- Job: a fixed pin between the two side plates of a track's suspension. The same pin serves swing arms, shock absorbers, rollers and an idler.
- Datum is the track's mid-plane. The inner plate, 10 mm thick, has its face at −65 mm; the outer plate, 5 mm thick, at +63 mm. Both have 14.3 mm holes.
- Moving parts occupy −63 to +63 mm and must stay 2 mm off the inner plate. They have 20 mm bores: PTFE-lined bushes with lip seals, or ball bearings.
- Worst load: 4.2 kN across the pin from a swing arm at full bump, through bushes centred 7.5 mm either side of the mid-plane. On one pin a side, a strut adds up to 3 kN at +51 mm.
- M10 screws with 20 mm shanks hold the plates from outside.
- Wet grit, no greasing.
- 4,800 a year.

Seals and dry bushes run straight on this pin, so it must stay smooth when wet. I turn it from stainless 304 and polish the running length, 19.95 mm in diameter, so that 20 mm bores slide on.

Taken as simply supported, the arm's load bends it with 2.1 kN × 55.5 mm = 117 N m. The section modulus is 780 mm³, which gives 150 MPa. Where the strut pushes too, the moment is at most 137 N m and the stress 175 MPa, still below the yield of about 205.

A collar 28 mm in diameter and 2 mm thick keeps the moving parts off the inner plate and gives that plate a broad seat. Each end has a 14 mm spigot that locates in its plate and stops 0.5 mm short of the outer face. The screw's head therefore clamps the plate, not the spigot. The M10 threads are 22 mm deep. One pin for every position makes a single long turning batch.

CAD program (CadQuery, mm):

```python
"""Post. Stands between suspension plate and guard, with a spigot in each."""

import math
import cadquery as cq

PITCH = {3: 0.5, 4: 0.7, 5: 0.8, 6: 1, 8: 1.25, 10: 1.5}  # ISO 261 coarse
TAP_DRILL = {3: 2.5, 4: 3.3, 5: 4.2, 6: 5, 8: 6.8, 10: 8.5}
DRILL_POINT = 140
LEAD_IN = 0.5
PIN = 20
PIN_PLAY = 0.05
SPIGOT = 14
PIN_TAP = 22
FRAME_HALF, COLLAR, FRAME_PLATE, GUARD_PLATE = 63, 2, 10, 5


def turned(radius, bottom, top, chamfered):
    """A cylinder about Z from bottom to top, with a lead-in on the chosen end faces."""
    return (
        cq.Workplane("XY", origin=(0, 0, bottom))
        .circle(radius)
        .extrude(top - bottom)
        .faces(chamfered)
        .edges()
        .chamfer(LEAD_IN)
    )


def drill_depth(size, depth):
    return depth + 2 * PITCH[size]


def drilled(*steps):
    """A blind hole down from the origin: (diameter, depth) steps, ending in the drill's point."""
    wall, top = [], 0
    for d, depth in steps:
        wall += [(d / 2, -top), (d / 2, -depth)]
        top = depth
    point = steps[-1][0] / 2 / math.tan(math.radians(DRILL_POINT / 2))
    return (
        cq.Workplane("XZ")
        .polyline([(0, 0), *wall, (0, -top - point)])
        .close()
        .revolve(360, (0, 0, 0), (0, 1, 0))
    )


def tapped(size, depth):
    return drilled((size, depth), (TAP_DRILL[size], drill_depth(size, depth)))


r, s, foot = (PIN - PIN_PLAY) / 2, SPIGOT / 2, -FRAME_HALF - COLLAR
ends = (foot - FRAME_PLATE + 0.5, FRAME_HALF + GUARD_PLATE - 0.5)
hole = tapped(10, PIN_TAP)

pin = (
    turned(s, ends[0], foot, "<Z")
    .union(turned(14, foot, -FRAME_HALF, "<Z or >Z"))
    .union(turned(r, -FRAME_HALF, FRAME_HALF, ">Z"))
    .union(turned(s, FRAME_HALF, ends[1], ">Z"))
    .cut(hole.rotate((0, 0, 0), (1, 0, 0), 180).translate((0, 0, ends[0])))
    .cut(hole.translate((0, 0, ends[1])))
)

result = pin
```
